A robot's equipment box has a large service opening in each side. This cover closes it, keeps rain out and gives the robot its look.

Datum: y from the box's mid-length, z from its underside, in mm.
- The box's side is six-sided: 532 long at z 0, 594 at z 55 and 530 at z 196.
- A foam seal, 6 wide, runs round that edge and is squeezed to 2.
- The box's steel side is 2 thick, with keyholes at y ±279, z 65 and y ±240, z 165; their slots are 7.4 wide and their entries 12. The cover carries a shoulder screw for each, with a shoulder of 7, a head of 11 and an M5 thread 7 long. It drops 10 into place.
- It may stand out by up to 30.
- One person takes it off for every service, so it should stay below 2 kg.
- Knocks from trolleys, rain and frost.
- 120 a year.

A moulding tool for a panel 600 mm long won't pay at 120 a year, so I rout the cover from ABS plate. ABS takes knocks well and machines cleanly.

The rim follows the box's outline about 2 mm outside it and hides the foam. It rises straight for 6 mm, then bevels to a smaller front face at 20 mm, so trolleys slide off instead of catching an edge.

Solid, it would weigh about 2.2 kg. A pocket of 416 × 164 mm, 15 mm deep, is milled into the back and leaves a 5 mm face. That brings it to about 1.2 kg. The border round the pocket stays thick, at least 18 mm wide, so the foam has a flat seat.

The shoulder screws stay in the cover at service, but threads cut in ABS would strip too easily when a knock pulls on them. At the four stud positions I therefore drill 6 mm holes, 9 mm deep, for heat-set M5 inserts. They lie in the thick border, well short of the visible face.

From 20 °C to −20 °C, ABS shrinks about 1.7 mm more than steel over the 558 mm between the lower studs. Shoulders of 7 mm in 7.4 mm slots give only 0.4 mm, so the cover would jam on its studs in frost; 6 mm shoulders alone would give 1.4 mm. I therefore fit screws with 6 mm shoulders under the same 11 mm heads, and ask the designer of the box's side for keyholes with 8 mm slots and 13 mm entries. Together they give 2 mm. The cover then hangs up to 1 mm low, and its rim still hides the foam.

The part in build123d (millimetres):

```python
"""Red cover, lying on its back at z = 0: x is the brief's y, y is the brief's z plus 480, and z points out from the box."""

from build123d import *

UP = (0, 0, 1)
DOWN = (0, 0, -1)
HANGING = (Align.CENTER, Align.CENTER, Align.MAX)
RED_RIM, RED_FACE, RED_T, RED_EDGE = [(267, 478), (299, 534), (267, 678)], [(250, 488), (278, 537), (249, 667.5)], 20, 6
RED_STUDS = [(y * s, z) for y, z in ((279, 545), (240, 645)) for s in (1, -1)]
INSERT = (6, 7)


def bore(points, way, d, depth):
    """Holes whose mouths lie at the points and look along way."""
    with Locations(*[Plane(origin=p, z_dir=way) for p in points]):
        Cylinder(d / 2, depth, align=HANGING, mode=Mode.SUBTRACT)


def outline(points, radius=0):
    """A polygon, with all corners rounded if a radius is given."""
    if sum(a[0] * b[1] - b[0] * a[1] for a, b in zip(points, points[1:] + points[:1])) < 0:
        points = points[::-1]
    with BuildSketch() as sketch:
        Polygon(*points, align=None)
        if radius:
            fillet(sketch.vertices(), radius)
    return sketch.sketch


def whole(half):
    """A half outline and its mirror image, anticlockwise."""
    return [*half, *[(-a, b) for a, b in half[::-1]]]


def rounded(width, height, radius, x=0, y=0):
    """A rounded rectangle; a slot if the radius is half its height."""
    with BuildSketch() as sketch:
        with Locations((x, y)):
            SlotOverall(width, height) if radius == height / 2 else RectangleRounded(width, height, radius)
    return sketch.sketch


def along_z(plane_z, sketch, amount, mode=Mode.ADD):
    """Extrudes an (x, y) sketch upward from a plane."""
    extrude(Plane.XY.offset(plane_z) * sketch, amount=amount, dir=UP, mode=mode)


CUT = Mode.SUBTRACT


def side_cover(rim, face, thickness, edge, radius):
    """A side cover's outside, lying on its back: x along the robot, y up; a straight rim, then a bevel to the face."""
    along_z(0, outline(whole(rim), radius), edge)
    loft([Plane.XY.offset(edge) * outline(whole(rim), radius), Plane.XY.offset(thickness) * outline(whole(face), radius - 4)], ruled=True)


with BuildPart() as cover:
    side_cover(RED_RIM, RED_FACE, RED_T, RED_EDGE, 14)
    along_z(0, rounded(416, 164, 12, 0, 578), RED_T - 5, CUT)
    bore([(y, z, 0) for y, z in RED_STUDS], DOWN, INSERT[0], INSERT[1] + 2)

result = cover.part
```
